At each end of a robot's shoulder travel, a lug on the swinging arm strikes a polyamide ring, and this part is the core that holds the ring on the iron column. From a datum plane just outside the column's cast face, a seat 36 mm wide goes 9 mm deep, with an M16 thread 21 mm deep in the middle of its floor. The face itself lies 1.7 mm below the datum at one stop and 2.6 mm at the other, so the seat's wall is only about 7.3 and 6.4 mm deep. The ring, 56 mm outside with a bore of 35.88 mm, must sit from 10 to 36 mm above the datum, and the lug sweeps everything from 10 to 51 mm. An overrun crushes the ring by 7 mm at about 90 kN, centred 23 mm above the datum, and the lug must touch nothing hard before that. With two on each robot, 2,000 are needed a year, and they live in coolant mist.

Ninety kilonewtons, 23 mm above the datum, would bend a bare M16 screw, so the side load goes through a thick sleeve set in the bored seat, and the screw has to keep that sleeve from tipping. The body is 35.96 mm thick: a slip fit in the seat and a light press in the ring.

Its bore is 17 mm. Where the body rises from its foot, 8 mm above the datum, the section modulus is about 4,340 mm³, and 90 kN on 15 mm gives some 310 MPa; the foot's edge can press on the iron with 600 MPa. That calls for tempered 42CrMo4, turned from bar and blackened.

On a plain 36 mm end the sleeve would tip. The load acts 28.6 mm above the middle of the shallower seat's wall, which makes about 2.6 kN m. A class 12.9 M16 tightened to 140 kN would hold only about 1.6 kN m, because iron that bears 600 MPa puts the end's pressure some 11.5 mm off centre. So the sleeve has a foot 56 mm across and 11 mm thick, from 3 mm below the datum to 8 mm above it, 2 mm short of the lug; the pressure then lies 22 mm out and holds 3.1 kN m. Below the foot the body ends 8.5 mm under the datum, clear of the seat's floor. Between the chamfers it bears on 4.5 mm of the seat's wall, at no more than 560 MPa.

The foot needs a flat face all round. The cast one falls away with its draft, to 3.3 mm below the datum under the foot at one stop, and is rounded off at one side there. The column's designer is asked for a pad round each seat, 60 mm across and 10 mm thick, cast out to the datum and milled flat 3 mm below it, with a 0.5 mm chamfer at the seat's new mouth.

The ring goes on from the outer end, and a circlip DIN 471 36 x 1.75 keeps it from creeping off. But for its ears, the circlip reaches at most 21 mm from the axis, 7 mm inside the ring's surface, so the ring can crush by those 7 mm before the lug meets steel. The ears stand out 1.6 mm further, so they are turned away from the struck side, and a drop of thread locker in the groove keeps them there. The groove wants 3 mm of steel beyond it, so the body ends 41 mm above the datum. A counterbore 25 mm wide and 18 mm deep sinks the screw's head 2 mm below the end, out of the lug's way.

Toward the column the foot holds the ring. Polyamide swells in coolant mist, and 0.3% on the bore, 0.1 mm, already ends the press of 0.08 mm; on a plain body the ring could then slide about 12 mm inward, down to the cast face, and leave the lug only about 14 of its 26 mm. The foot stops it after 2 mm, which leaves the lug 24.

The model, in CadQuery:

```python
"""A2 stop. z = 0 is the seat's floor, 9 mm below the brief's datum, and z points into the column: the foot bears on the column's pad at z = -6, and the outer end, at z = -50, is 41 mm above the datum."""

import cadquery as cq

LEAD_IN = 0.5
SLIP = 0.04  # off the shaft of a pilot

CIRCLIP = (34, 1.75)  # DIN 471: groove, thickness
START, END = -50, -0.5
BODY, FOOT = (36 - SLIP) / 2, 56 / 2  # the foot keeps it from tipping, and the body stays 0.5 off the seat's floor
WIDE_BORE, BORE = 25 / 2, 17 / 2

outside = [
    (BODY - LEAD_IN, START),
    (BODY, START + LEAD_IN),
    (BODY, -17),
    (FOOT - LEAD_IN, -17),
    (FOOT, -17 + LEAD_IN),
    (FOOT, -6 - LEAD_IN),
    (FOOT - LEAD_IN, -6),
    (BODY, -6),
    (BODY, END - LEAD_IN),
    (BODY - LEAD_IN, END),
]
inside = [
    (WIDE_BORE + LEAD_IN, START),
    (WIDE_BORE, START + LEAD_IN),
    (WIDE_BORE, -32),
    (BORE + LEAD_IN, -32),
    (BORE, -32 + LEAD_IN),
    (BORE, END - LEAD_IN),
    (BORE + LEAD_IN, END),
]

body = cq.Workplane("XZ").polyline([*outside, *inside[::-1]]).close().revolve(360, (0, 0, 0), (0, 1, 0))

groove_d, thickness = CIRCLIP
groove = (
    cq.Workplane("XY", origin=(0, 0, -45))
    .circle(groove_d / 2 + 2)
    .circle(groove_d / 2)
    .extrude(-(thickness + 0.1))
)

result = body.cut(groove)
```
